A toy boar bites twice for every turn of its legs. This part makes the jaw do so and also passes the drive on. Distances are outward from the toy's middle plane.
- Shaft: 2 mm steel, knurled over its last 2 mm, ending at 11.2. The part is pushed on by hand and turns with it, always the same way.
- Idler: 15 teeth, module 0.8, 20°, shift 0.55, tip radius 7.2, root 5.3, 9.9 mm away, from 7.4 to 9.1. It drives 8 teeth on the leg axle, which must turn as fast as this shaft.
- Jaw arm: 1.4 mm thick, from 10.4 to 11.8, pivoted 10.6 mm ahead at the same height and reaching 9.2 mm back. Its upper edge, in line with the pivot, is 38.5° below level with the mouth shut. The jaw must then drop by its own weight.
- A finger on the jaw presses the arm up with 12 N.
- Bearing face at 7; round window, 14.2 mm, in the wall outside.
- No bare shaft end may show. 50,000 a year.

Legs and shaft turn alike only if this end of the idler also meets 8 teeth, so the part starts as a pinion of 8, from 7.15 to 9.9. Above it lies a plate with two snail lobes, one per bite. Each rises over half a turn and ends in a step, which frees the arm and lets the jaw drop.

The shut angle fixes the lobe's height: 10.6 x sin 38.5° = 6.6 mm. At that point the arm lies tangent to the tip's circle, so a finger's 12 N points at the shaft and doesn't turn it. The lobes clear the window by 0.5 mm and the idler's teeth by 0.8 mm.

Acetal slides along the arm's upper edge without grease. The mould forms the pinion on one side of the parting and the lobes on the other. The bore guides the shaft, then grips its last 2 mm on three ribs, 0.05 mm tight, and stops under a closed cap.

Turned backward, a step catches the arm and locks the drive. I accept that for a one-way toy.

The model, in CadQuery:

```python
"""Cam. A pinion under two snail lobes, each of which shuts the jaw and lets it drop."""

from math import acos, asin, atan2, cos, degrees, pi, radians, sin, tan
import cadquery as cq

AXLE_X = 15.3
FRONT_AXLE = (AXLE_X, 0)
CAM_HEIGHT, HEAD_CENTRES = 18.2, 10.6
CAM_AXIS = (AXLE_X, CAM_HEIGHT)
IDLER_AXIS = (19.2, CAM_HEIGHT / 2)  # forward, and height over the leg axle
KNURL_TIGHT = 0.05
CAM_GRIP = 2
CRUSH_RIBS = 3
RELIEF = 0.06
PLAY = 0.2
FLOAT = 0.15
LEAD_IN = 0.3
SHAFT_D = 2
CAM_SHAFT = 21
CAM_SHAFT_END = -9.8
PLATE_LEVEL = 7
PRESSURE_ANGLE, BACKLASH = 20, 0.04
PINION = (0.8, 8, 0.5, 4.3, 2.4)
IDLER = (0.8, 15, 0.55, 7.2, 5.3)
HUB_D = 4.6
CAM_RADIUS, CAM_PLATE, CAM_CAP = 6.6, (9.9, 12), 12.6
ARM_SHUT = degrees(asin(CAM_RADIUS / HEAD_CENTRES))
FRONT_STRIDE = 14


def polar(radius, angle):
    return radius * cos(radians(angle)), radius * sin(radians(angle))


def heading(a, b):
    return degrees(atan2(b[1] - a[1], b[0] - a[0]))


def turned(steps):
    """A round feature from its (diameter, level) steps."""
    points = [(0, steps[0][1]), *[(d / 2, level) for d, level in steps], (0, steps[-1][1])]
    return cq.Workplane("XZ").polyline(points).close().revolve(360, (0, 0), (0, 1))


def prism(sides, d, level, length):
    """A regular prism around a circle of diameter d, with a corner on +X."""
    return cq.Workplane("XY", origin=(0, 0, level)).polygon(sides, d / cos(pi / sides)).extrude(length)


def fluted(d, level, length, tight):
    """A hole that grips a pin of diameter d on three narrow flats, so that these crush and the hub is hardly stretched."""
    return prism(12, d + RELIEF, level, length).intersect(prism(CRUSH_RIBS, d - tight, level, length))


def light_grip(body, d, tight, length, mouth, end):
    """A hole that guides a pin of diameter d, and grips it on crush ribs over this length only, at its far end."""
    return (
        body.cut(prism(12, d + RELIEF, mouth, end - length - mouth))
        .cut(fluted(d, end - length, length, tight))
        .cut(turned([(d + LEAD_IN, mouth), (d, mouth + LEAD_IN)]))
    )


def tooth_angle(gear, radius):
    """Half the angle that an involute tooth fills at this radius."""
    module, teeth, shift, *_ = gear
    pitch, alpha = module * teeth / 2, radians(PRESSURE_ANGLE)
    beta = acos(min(pitch * cos(alpha) / radius, 1))
    return (module * (pi / 2 + 2 * shift * tan(alpha)) - BACKLASH) / (2 * pitch) + tan(alpha) - alpha - tan(beta) + beta


def toothed(gear, level):
    """The outline of a spur gear, with a tooth on +X."""
    module, teeth, _, tip, root = gear
    foot = max(module * teeth / 2 * cos(radians(PRESSURE_ANGLE)), root)
    flank = [(r, degrees(tooth_angle(gear, r))) for r in (root, foot, (foot + tip) / 2, tip)]
    outline = cq.Workplane("XY", origin=(0, 0, level))
    for k in range(teeth):
        rise, fall = ([polar(r, 360 * k / teeth + way * a) for r, a in flank] for way in (-1, 1))
        outline = outline.lineTo(*rise[0]) if k else outline.moveTo(*rise[0])
        if foot > root:
            outline = outline.lineTo(*rise[1])
        outline = outline.threePointArc(rise[2], rise[3]).lineTo(*fall[3]).threePointArc(fall[2], fall[1])
        if foot > root:
            outline = outline.lineTo(*fall[0])
    return outline.close()


def spur(gear, start, end):
    return toothed(gear, start).extrude(end - start)


def meshed(phase, driver, follower, at, to):
    """The angle of the gear at `to`, so that it takes the teeth of the gear at `at`."""
    line = -heading(at, to)
    return line + 180 + 180 / follower[1] - (phase - line) * driver[1] / follower[1]


FRONT_PHASE = FRONT_STRIDE
IDLER_PHASE = meshed(FRONT_PHASE, PINION, IDLER, FRONT_AXLE, IDLER_AXIS)
CAM_PHASE = meshed(IDLER_PHASE, IDLER, PINION, IDLER_AXIS, CAM_AXIS)
LOBE_OFFSET = 90 - ARM_SHUT - CAM_PHASE

lobe = (
    cq.Workplane("XY", origin=(0, 0, CAM_PLATE[0]))
    .moveTo(-HUB_D / 2 + PLAY, 0)
    .threePointArc(((CAM_RADIUS - HUB_D / 2 + PLAY) / 2, (CAM_RADIUS + HUB_D / 2 - PLAY) / 2), (CAM_RADIUS, 0))
    .close()
    .extrude(CAM_PLATE[1] - CAM_PLATE[0])
)

part = spur(PINION, PLATE_LEVEL + FLOAT, CAM_PLATE[0])
part = part.union(turned([(HUB_D, CAM_PLATE[0]), (HUB_D, CAM_CAP - LEAD_IN), (HUB_D - 2 * LEAD_IN, CAM_CAP)]))
for angle in (LOBE_OFFSET, LOBE_OFFSET + 180):
    part = part.union(lobe.rotate((0, 0, 0), (0, 0, 1), angle))
part = light_grip(part, SHAFT_D, KNURL_TIGHT, CAM_GRIP, PLATE_LEVEL + FLOAT, CAM_SHAFT_END + CAM_SHAFT)

result = part
```
